A quadcopter's arm needs a tube between its root sleeve and its motor mount. Distances are from the tube's inner end.

- The sleeve takes a 25 mm outside diameter and grips the first 60 mm.
- A 4 mm lock pin crosses the tube horizontally at 19 mm.
- The mount's collar stops the tube at 255 mm. Its spigot is made to suit the bore, and M3 screws enter it from both sides, level with the axis, at 210 and 248 mm.
- The motor's axis is at 290 mm, where the rotor lifts with 32 N.
- Between sleeve and motor the tube may bend 0.35 mm at most under that lift.
- A coil of wires, 20 mm across, lies inside.
- Outdoor use in dry weather; low price matters more than the last few grams.
- 100 a year.

Stiffness decides here. The motor stands 230 mm beyond the sleeve's mouth, so full lift bends the tube with 32 x 230 = 7,360 N mm.

Carbon would be lighter, but price comes first, so I take stock 6061-T6 tube, saw it to 255 mm and drill it in a jig. With a 1.2 mm wall the second moment of area is 6,370 mm⁴. The motor then rises 32 x 230³ / (3 x 69,000 x 6,370) = 0.30 mm. A 1 mm wall gives 0.35 mm and no margin. The stress is only 14 MPa.

The bore of 22.6 mm clears the coil of wires. The tube weighs 62 g.

The pin's hole is 4.1 mm, slightly loose, so the sleeve locates the pin and not the thin wall. The screw holes are 3.2 mm. All of them lie level with the axis, where lift bends the tube least. Black anodising protects the surface.

The part in build123d (millimetres):

```python
"""Arm tube, drawn upright with its inner end at z = 0; y is level in use.

TUBE_FROM, TUBE_TO, PIN_X and TUBE_SCREWS count from the quadcopter's centre, 136 mm inward of that end.
"""

from build123d import *

TUBE_FROM, TUBE_TO, TUBE_D = 136, 391, 25
TUBE_WALL = 1.2
PIN_X = 155
PIN_D = 4
TUBE_SCREWS = (346, 384)
M3_CLOSE = 3.2


def along_y(x, y, z):
    return Location((x, y, z), (-90, 0, 0))


TUBE_L, TUBE_PIN_HOLE = TUBE_TO - TUBE_FROM, PIN_D + 0.1

with BuildPart() as tube:
    with BuildSketch():
        Circle(TUBE_D / 2)
        Circle(TUBE_D / 2 - TUBE_WALL, mode=Mode.SUBTRACT)
    extrude(amount=TUBE_L)
    with Locations(along_y(0, 0, PIN_X - TUBE_FROM)):
        Cylinder(TUBE_PIN_HOLE / 2, 40, mode=Mode.SUBTRACT)
    with Locations([along_y(0, 0, x - TUBE_FROM) for x in TUBE_SCREWS]):
        Cylinder(M3_CLOSE / 2, 40, mode=Mode.SUBTRACT)

result = tube.part
```
